Four TO-247 devices share one aluminium heat sink in a power supply, and this part must insulate them from it while passing about 640 W / 20 devices = 32 W from each. Taken from their row of M3 screws, which are 34 mm apart, each package is 15.9 wide and reaches 6.2 up and 14.8 down; the sink's lower edge is 18.4 down, the circuit board 21.4 down, and the live legs run past that edge 2.8 in front of the packages' backs. A fifth device follows at the same pitch on a ceramic insulator of its own, 25 wide; the backs are live at up to 360 V from neutral, the sink is expected near 74 °C, and 8,000 parts are needed a year, two per machine.

Heat has to cross easily and voltage not at all, so the pad is a thin sheet of filled silicone on glass cloth, 0.25 thick. A TO-247 gives off its heat through the bare metal of its back, about 14 x 16, so with 3.5 W/m·K the pad has 0.00025 / (3.5 x 0.000224) = 0.32 K/W, or about 10 K at 32 W.

One piece of 136 x 32 serves all four devices: it is laid once, and there are no joints between packages for a discharge to follow. It ends 17 beyond the last screw, 4.5 short of the fifth device's ceramic.

The sheet reaches at least 5.3 past the packages above and below. Its middle lies 4.5 under the screws, so it hangs 2.1 below the sink's edge and screens that edge from the legs, yet stays 0.9 off the board. The four holes are 3.2, close round the M3 screws. A flat outline like this is cut on a steel-rule die.

The model, in CadQuery:

```python
"""Rectifier thermal pad."""

import cadquery as cq

SCREW_HOLE = 3.2
PAD_T = 0.25
PAD_H, PAD_DROP = 32, 4.5  # a thermal pad's height, and its middle below the screws: it overhangs the sink's lower edge
POWER_SINK_DEVICES = 5
DEVICE_PITCH = 34

devices = POWER_SINK_DEVICES - 1

pad = (
    cq.Workplane("XY")
    .center(0, -PAD_DROP)
    .rect(devices * DEVICE_PITCH, PAD_H)
    .extrude(PAD_T)
    .edges("|Z")
    .fillet(1)
)
screw_holes = (
    cq.Workplane("XY")
    .rarray(DEVICE_PITCH, 1, devices, 1)
    .circle(SCREW_HOLE / 2)
    .extrude(PAD_T)
)

result = pad.cut(screw_holes)
```
